Each end of a slide's working travel is marked by a slotted optical sensor. Design the piece that interrupts the beam; it rides on the side of the nut block. Millimetres from the middle of that side, on the screw axis: u along travel toward the limit, v up.

- Block side: 12 wide, M2 threads at u 0, v ±5.5.
- Sensor, fixed: at mid-travel its beam is at u 4.5. Its legs hang down to v 13.5, the slot between them ends at v 21, and the beam crosses in the lower half of the slot.
- The slot is 5 wide, centred 0.25 outside the block's side.
- The beam must be cut after 7 of travel, stay cut up to the hard stop at 8.5, and be open everywhere else in the stroke.
- The switching point must be adjustable by 0.4 either way.
- Fixed legs lie below v −13.
- 1,200 a year, two to a drive.

The beam sits at u 4.5 and has to be cut after 7 mm, so the cutting edge belongs at 4.5 − 7 = −2.5 mm. From there a vane 3.5 mm wide runs back to the flag's edge. At the hard stop it has moved only 1.5 mm further and still covers the beam.

Beside the vane the flag stops at a shoulder 13 mm up, 0.5 mm under the sensor's legs, so the beam is free over the rest of the stroke. The vane rises to 18 mm, 3 mm short of the slot's end.

The piece carries no load, so flat stainless sheet 0.46 mm thick is enough; it leaves more than 2 mm to each side of the slot. Laser cutting makes the whole outline without a bend. Two slots for the M2 screws let the flag shift 0.5 mm either way.

The part in FreeCAD (millimetres):

```python
"""Flag. Lies flat: x runs along the screw, y up from its axis. Within the stroke the beam passes over its shoulder."""

import FreeCAD as App
import Part
from FreeCAD import Vector

STROKE = 14
CLEAR = {2: 2.4, 3: 3.4, 4: 4.5}
BLOCK_T = 12
FLAG_SCREW_Z = 5.5
FLAG_T, FLAG_TOP, FLAG_BOTTOM, FLAG_R = 0.46, 18, -9, 1
FLAG_SHOULDER = 13  # below the beam
FLAG_SET = 0.5  # slots set each limit so far either way
SENSOR_Y = 4.5
VANE_EDGE = SENSOR_Y - STROKE / 2  # the vane cuts the beam at the end of the stroke, and covers it up to the hard stop
SIDES = (-1, 1)


def slot(y):
    r = CLEAR[2] / 2
    return Part.Face(Part.Wire([
        Part.LineSegment(Vector(-FLAG_SET, y - r, 0), Vector(FLAG_SET, y - r, 0)).toShape(),
        Part.Arc(Vector(FLAG_SET, y - r, 0), Vector(FLAG_SET + r, y, 0), Vector(FLAG_SET, y + r, 0)).toShape(),
        Part.LineSegment(Vector(FLAG_SET, y + r, 0), Vector(-FLAG_SET, y + r, 0)).toShape(),
        Part.Arc(Vector(-FLAG_SET, y + r, 0), Vector(-FLAG_SET - r, y, 0), Vector(-FLAG_SET, y - r, 0)).toShape(),
    ])).extrude(Vector(0, 0, FLAG_T))


outline = [(-BLOCK_T / 2, FLAG_BOTTOM), (BLOCK_T / 2, FLAG_BOTTOM), (BLOCK_T / 2, FLAG_SHOULDER), (VANE_EDGE, FLAG_SHOULDER),
           (VANE_EDGE, FLAG_TOP), (-BLOCK_T / 2, FLAG_TOP)]
flag = Part.Face(Part.makePolygon([Vector(x, y, 0) for x, y in outline + outline[:1]])).extrude(Vector(0, 0, FLAG_T))
flag = flag.makeFillet(FLAG_R, [e for e in flag.Edges if e.BoundBox.ZLength > FLAG_T / 2])
for k in SIDES:
    flag = flag.cut(slot(k * FLAG_SCREW_Z))

result = flag
Part.show(result)
```
